This is the outer arm of a spraying drone, between a folding hinge and a motor. All lengths are from the tube's seat in the hinge.

- Hinge: a barrel for a 35 mm round tube, gripping from 0 to 58 mm. Two 4 mm rivets enter from the sides, at 48 mm.
- Motor clamp: the same diameter, from 332 mm to its stop at 380 mm. A 4 mm rivet from above and a 4 mm peg from below enter at 353.5 mm. They must hold the rotor's axis upright.
- Rotor's axis: at 434 mm. Peak thrust 150 N upward; motor torque 5.5 N m about that axis.
- On two of the six arms a sprayer's clamp, 28 mm long, grips the tube round 313 mm.
- Power leads run inside, with loose slack for the fold.
- Every gram counts; carbon-fibre laminate isn't available.
- Outdoors, with farm chemicals.
- Quantity: 18,000 a year.

With laminate ruled out, drawn 6061-T6 tube is the light, ready-made choice: sawn to 380 mm, drilled and anodised against the chemicals.

The wall is what I can choose. The worst section is at the barrel's mouth, 376 mm from the rotor, where 150 N makes 56 N m. A 1 mm wall gives 883 mm³ and 64 MPa, a quarter of yield. The rotor rises 2.5 mm at that load. The tube weighs 110 g; 1.5 mm would weigh 162 g. The 33 mm bore leaves room for the leads' slack.

Each end has one 4.1 mm hole drilled through both walls, 48 mm from the hinge end and 26.5 mm from the motor end. The first pair lies on the sides, where upward bending puts no stress. The second is square to it. Since the two pairs set the rotor upright, both are drilled in one jig.

CAD program (build123d, mm):

```python
"""Outer tube. Along z; the holes at its two ends, square to each other, set the rotor's axis upright."""

import math
from build123d import *

ROTOR_R = 824  # centre to rotor axis
FOLD_R = 373
RIVET_HOLE = 4.1
TUBE_D = 35
OUTER_WALL = 1
OUTER_FROM, OUTER_L = 390, 380
BARREL_RIVET_X = 65
CLAMP_RIVET_X = -80.5
CUT = Mode.SUBTRACT
ALONG_X, ALONG_Y = Plane.YZ, Plane.ZX


def outline(corners):
    """A sketch through corners (x, y) or (x, y, radius)."""
    if sum(a[0] * b[1] - b[0] * a[1] for a, b in zip(corners, corners[1:] + corners[:1])) < 0:
        corners = corners[::-1]
    with BuildSketch() as sketch:
        Polygon(*[c[:2] for c in corners], align=None)
        for x, y, radius in (c for c in corners if len(c) == 3):
            fillet(sketch.vertices().sort_by_distance((x, y, 0))[0], radius)
    return sketch.sketch


def slope(angle):
    return math.tan(math.radians(angle))


def revolved(profile, plane=Plane.XY):
    """The profile (radius, height) revolved about the plane's normal."""
    with BuildPart() as ring:
        revolve(Plane.XZ * outline(profile), Axis.Z)
    return plane * ring.part


def pegs(places, d, start, end, taper=0, plane=Plane.XY, mode=Mode.ADD):
    """Round bosses of diameter d at start, narrowing toward end."""
    peg = revolved([(0, start), (d / 2, start), (d / 2 - abs(end - start) * slope(taper), end), (0, end)])
    add([plane.location * Pos(x, y) * peg for x, y in places], mode=mode)


def bores(places, d, start, end, taper=0, plane=Plane.XY):
    pegs(places, d, start, end, taper, plane, CUT)


def tube(d, wall, length):
    with BuildPart() as piece:
        with BuildSketch():
            Circle(d / 2)
            Circle(d / 2 - wall, mode=CUT)
        extrude(amount=length)
    return piece.part


with BuildPart() as arm:
    add(tube(TUBE_D, OUTER_WALL, OUTER_L))
    bores([(FOLD_R + BARREL_RIVET_X - OUTER_FROM, 0)], RIVET_HOLE, -TUBE_D, TUBE_D, plane=ALONG_Y)
    bores([(0, ROTOR_R + CLAMP_RIVET_X - OUTER_FROM)], RIVET_HOLE, -TUBE_D, TUBE_D, plane=ALONG_X)

result = arm.part
```
